This piece joins a toy quadcopter's propeller to its thin steel shaft. The yearly need is 480,000.

Heights are from the top face of the upper bush, with the shaft in the middle of its 0.25 mm end float.
- Shaft: knurled, 1.46 mm over the crests, ending at 3.3 mm. The piece is pressed on until it meets that end, and must then stand 0.125 mm off the bush.
- Propeller: seat at 1.8 mm. Its socket above is 4.06 mm round with two flats 3.36 mm apart, narrows upward by 0.6° a side and is 6.8 mm deep.
- A 1.4 mm tapping screw holds the propeller from above; its tip reaches down to 4.8 mm.
- A fixed cover surrounds the piece with a 5.5 mm hole up to 1.3 mm.
- 6 mN·m at 6,500 rpm, 0.56 N of lift.

Acetal suits both jobs here: it gives a little over a knurl and keeps its grip, and it holds the thread that a tapping screw forms. The piece is moulded.

A blind bore of 1.38 mm takes the shaft with 0.08 mm of interference. Its floor stops on the shaft's end, so the foot lands 0.125 mm off the bush without any setting. A 45° lead-in starts the press. The foot is a flange 4.6 mm across, which carries the propeller and leaves 0.45 mm all round in the cover's hole.

Above it the stem is 4 mm round with flats 3.3 mm apart, tapered 0.6° like the socket. The flats take the torque, so the screw only holds the lift. They leave about 0.95 mm of wall beside the shaft. A floor 0.9 mm thick separates the bore from the screw's 1.1 mm pilot hole, which starts at 4.2 mm, below the screw's tip.

The model, in CadQuery:

```python
"""Propeller adapter. Pressed on the upper knurl until its floor meets the shaft's end. Its flange limits the end float, its flats drive the propeller.
Heights here are above the floor that the craft stands on; the top face of the upper bush is at 59."""

import math
import cadquery as cq

HUB_Z = 60.8
JOURNAL_D = 1.46
SHAFT_TOP_Z = 62.3
GRIP = 0.08
ADAPTER_BORE = JOURNAL_D - GRIP
END_FLOAT = 0.25
TOWER_TOP_Z = 59
ADAPTER_D, ADAPTER_FLATS, ADAPTER_FLOOR, ADAPTER_TOP_Z = 4, 3.3, 0.9, 67.6
LEAD_IN = 0.3
PILOT_D = 1.1


def post(z0, z1, d):
    """A round of diameter d from z0 to z1."""
    return cq.Workplane("XY", origin=(0, 0, z0)).circle(d / 2).extrude(z1 - z0)


def adapter_stem(z0, z1, play=0.0):
    """The round with two flats that drives the propeller."""
    r = (ADAPTER_D + play) / 2
    y = (ADAPTER_FLATS + play) / 2
    x = math.sqrt(r**2 - y**2)
    return (
        cq.Workplane("XY", origin=(0, 0, z0))
        .moveTo(x, -y)
        .threePointArc((r, 0), (x, y))
        .lineTo(-x, y)
        .threePointArc((-r, 0), (-x, -y))
        .close()
        .extrude(z1 - z0, taper=0.6)
    )


foot = TOWER_TOP_Z + END_FLOAT / 2
adapter = (
    post(foot, HUB_Z, ADAPTER_D + 0.6)
    .union(adapter_stem(HUB_Z, ADAPTER_TOP_Z - 0.05))
    .faces(">Z")
    .edges()
    .chamfer(LEAD_IN)
    .cut(post(foot, SHAFT_TOP_Z, ADAPTER_BORE))
    .cut(post(SHAFT_TOP_Z + ADAPTER_FLOOR, ADAPTER_TOP_Z, PILOT_D))
    .faces("<Z")
    .edges(cq.selectors.RadiusNthSelector(0))
    .chamfer(0.2)
)

result = adapter
```
